- Closes the port through which the owner reaches the SIM card in an outdoor robot's round head. It is taken out seldom and pushed back by hand.
- Port: 22 × 12 mm with 4 mm corners, through a 3.5 mm wall. Its axis runs sideways, parallel to x.
- Datum: the head's vertical axis, heights from the port's centre. The port lies 24 mm off the x axis.
- The head's outer skin is round, 104.7 mm in radius 3 mm above the port's centre and 100 mm at 7.5 mm below it.
- The card holder's edge is at x = 89.
- Hose water (IPX5), sun, 0 to 55 °C.
- 6,000 a year.

A soft plug can seal and hold by its own squeeze, with no screw or latch. Silicone stays soft from frost to 55 °C and stands the sun.

The plug is 0.3 mm larger than the port all round, 22.6 × 12.6 mm, so it presses on the whole edge. It reaches in to x = 92, which is 3 mm short of the card holder. With straight sides alone nothing would stop it there: a firm thumb could push it those 3 mm further, until it met the holder and no longer filled the port. So it has a lip round its outer face, 1.5 mm thick and 2 mm wider than the port all round, that rests on the head's skin.

The last 3 mm are hollowed to a rim 2.8 mm thick. This rim folds inward as it enters the port. On the side nearest the x axis, the solid part behind it does the sealing. At the lower corner farthest from that axis the skin curves back to x = 95.8, so only 0.8 mm of the solid part lies in the port and the rim has to seal; this is the weakest spot.

The outer face follows the head's curve. The lip stands 1.5 mm proud, so its outer edge is rounded by 1 mm to let twigs slide off. There is no tab to pull, so it has to be prised out at its edge. The plug is pressed in a simple mould with no undercut. The seal against a hose is to be tested.

The model, in FreeCAD:

```python
"""SIM cover. A rubber bung in front of the SIM holder, with a lip that rests on the head's skin.

Here z points out of the port and is 0 at the head's x = 95; x is the head's y, and y is the height above the floor, 353 at the port's centre.
"""

import FreeCAD as App
import Part
from FreeCAD import Vector

HEAD_R = 106.5
RING_Z = 367
BOWL_Z = 327.5
BOWL_CURVE = [(HEAD_R, RING_Z), (104.7, 356), (100, 345.5), (92, 338.3), (80, 332.8), (56, BOWL_Z)]
SIM_COVER, SIM_X = (22, 12, 4, 24, 353), 95
LIP_WIDE, LIP_THICK, LIP_EDGE = 2, 1.5, 1  # reach outside the port, thickness, radius of the outer edge


def prism(w, h, r, x, y, z0, z1, grow=0):
    """A block with rounded corners from z0 to z1, its outline moved outward by grow."""
    corner = Vector(x - w / 2 - grow, y - h / 2 - grow, z0)
    box = Part.makeBox(w + 2 * grow, h + 2 * grow, z1 - z0, corner)
    return box.makeFillet(r + grow, [e for e in box.Edges if e.BoundBox.ZLength > 1])


def profile(points, start, end):
    curve = Part.BSplineCurve()
    curve.interpolate(Points=points, InitialTangent=Vector(*start).normalize(), FinalTangent=Vector(*end).normalize())
    return curve.toShape()


def bowl_form(inset=0):
    """The head's bowl, which turns about an upright axis SIM_X behind the port."""
    ways = [Vector(1, 0, 0)]
    ways += [Vector(a[1] - b[1], b[0] - a[0], 0).normalize() for a, b in zip(BOWL_CURVE, BOWL_CURVE[2:])]
    ways.append(Vector(0, -1, 0))
    points = [Vector(r, z, -SIM_X) - way * inset for (r, z), way in zip(BOWL_CURVE, ways)]
    corners = [points[-1], Vector(0, points[-1].y, -SIM_X), Vector(0, RING_Z, -SIM_X), points[0]]
    curve = profile(points, (-0.06, -1, 0), (-1, -0.16, 0))
    lines = [Part.LineSegment(a, b).toShape() for a, b in zip(corners, corners[1:])]
    face = Part.Face(Part.Wire([curve] + lines))
    return face.revolve(Vector(0, 0, -SIM_X), Vector(0, 1, 0), 360)


cover = prism(*SIM_COVER, -3, 14, grow=LIP_WIDE)
cover = cover.common(bowl_form(-LIP_THICK))
# the edges round the curved front, clear of the flat back at z = -3
cover = cover.makeFillet(LIP_EDGE, [e for e in cover.Edges if e.BoundBox.ZMin > -2])
cover = cover.cut(bowl_form().cut(prism(*SIM_COVER, -4, 14, grow=0.3)))  # under the skin only the plug is left
cover = cover.cut(prism(*SIM_COVER, -3, 0, grow=-2.5))

result = cover
Part.show(result)
```
